- Task: carries a soft air bellows above the back of a finger at regular steps, and keeps it from lifting off as the finger curls.
- Datum: the cloth's outer face, at the middle of the saddle.
- Bellows: soft PVC, axis 11.5 mm above the cloth. At the saddle it has a plain land, 8 mm outside with a 0.4 mm soft wall, 6.6 mm long between folds of 16 mm and more.
- The bellows arrives as one closed length, and can't be threaded through.
- From below come two ABS studs, 6.5 mm apart across the finger and 2.8 mm long, each with a 2.2 mm pilot and a 2.7 mm band to be welded in. Their shoulders meet the saddle 0.2 mm below the datum, as its foot sinks into the cloth.
- Load: up to 8 N away from the finger, with the bellows bending up to 42 degrees from one step to the next.
- Room along the finger: 6.6 mm.
- 840,000 a year.

Since the bellows can't be threaded, the bore is open to one side. The slot is 6.5 mm high for an 8 mm land: the soft wall squeezes through and springs back. The upper arm reaches over the land and takes the lift.

That load bends the closed side wall, about 3 mm thick and 6 mm long. With 8 N at 5.6 mm, 45 N mm on 9 mm3 gives 5 MPa, low for ABS. ABS also welds to the studs. But the plasticiser of ordinary soft PVC migrates into ABS, and can crack it under load even at a low stress. The bellows must therefore be made of a PVC grade whose plasticiser doesn't migrate.

The block is 6 mm long, to clear the folds, 14.5 mm wide and 18.7 mm high with a round top; 18.5 mm of that stands above the cloth. The bore is 8 mm in the middle and opens by 6 degrees a side toward both faces, so the land can bend in it.

It is injection moulded and parted at mid-length, with draft both ways. The two stud holes are 2.4 mm and 5 mm deep, which leaves room for melt and cores the foot.

The model, in FreeCAD:

```python
"""Saddle. Its bore opens toward both faces, so that the land can bend in it."""

import math
import FreeCAD as App
import Part
from FreeCAD import Vector

AXIS_H = 11.5
LAND_D = 8
SADDLE_L, SADDLE_W, SADDLE_H, SADDLE_R = 6, 14.5, 18.5, 6
SLOT_W, ARM_END, BORE_FLARE = 6.5, 5.5, 6
DRAFT, LEAD_IN = 0.6, 0.3
RIVET_PITCH = 6.5
SINK = 0.2
STUD_D = 2.4
STUD_HOLE_L = 5
HALF = SADDLE_L / 2
STUD_SPOTS = [Vector(0, side * RIVET_PITCH / 2, 0) for side in (-1, 1)]


def arch(x):
    """The saddle's outline at x, seen along the digit; it is open to one side for the land to snap in."""
    inset = abs(x) * math.tan(math.radians(DRAFT))
    side = SADDLE_W / 2 - inset
    bottom, top = -SINK + inset, SADDLE_H - inset
    slot = SLOT_W / 2 + inset
    arm = ARM_END - inset
    r = SADDLE_R - inset
    cy, cz = SADDLE_W / 2 - SADDLE_R, SADDLE_H - SADDLE_R
    # the arm's end cuts its rounded corner short
    end = math.acos((arm - cy) / r)
    middle = (end + math.pi / 2) / 2
    arm_top = cz + r * math.sin(end)

    def line(a, b):
        return Part.LineSegment(Vector(x, *a), Vector(x, *b)).toShape()

    def arc(a, b, c):
        return Part.Arc(Vector(x, *a), Vector(x, *b), Vector(x, *c)).toShape()

    diagonal = r * math.sqrt(0.5)
    return Part.Wire([
        line((-side, bottom), (side, bottom)),
        line((side, bottom), (side, cz)),
        arc((side, cz), (cy + diagonal, cz + diagonal), (cy, top)),
        line((cy, top), (-cy, top)),
        arc((-cy, top), (-cy - r * math.cos(middle), cz + r * math.sin(middle)), (-arm, arm_top)),
        line((-arm, arm_top), (-arm, AXIS_H + slot)),
        line((-arm, AXIS_H + slot), (0, AXIS_H + slot)),
        arc((0, AXIS_H + slot), (slot, AXIS_H), (0, AXIS_H - slot)),
        line((0, AXIS_H - slot), (-side, AXIS_H - slot)),
        line((-side, AXIS_H - slot), (-side, bottom)),
    ])


def stud_holes(base=-SINK, depth=STUD_HOLE_L):
    """The holes for a rivet plate's studs, with a lead-in; they also core the block"""
    # the lead-in runs on below the drafted base
    hole = turned([(base - LEAD_IN, STUD_D + 2 * LEAD_IN), (base + LEAD_IN, STUD_D), (base + depth, STUD_D - 0.1)])
    hole.rotate(Vector(0, 0, 0), Vector(0, 1, 0), -90)
    return [hole.translated(spot) for spot in STUD_SPOTS]


def turned(profile):
    """A body about x from (x, diameter) points."""
    # drawn on the -y side, so that the bore's seam lies in the saddle's opening
    points = [Vector(profile[0][0], 0, 0), Vector(profile[-1][0], 0, 0)]
    points += [Vector(x, -d / 2, 0) for x, d in profile[::-1]]
    face = Part.Face(Part.makePolygon(points + points[:1]))
    return face.revolve(Vector(0, 0, 0), Vector(1, 0, 0), 360)


mouth = LAND_D + SADDLE_L * math.tan(math.radians(BORE_FLARE))
saddle = Part.makeLoft([arch(-HALF), arch(0), arch(HALF)], True, True)
bore = turned([(-HALF, mouth), (0, LAND_D), (HALF, mouth)]).translated(Vector(0, 0, AXIS_H))

result = saddle.cut([bore, *stud_holes()])
Part.show(result)
```
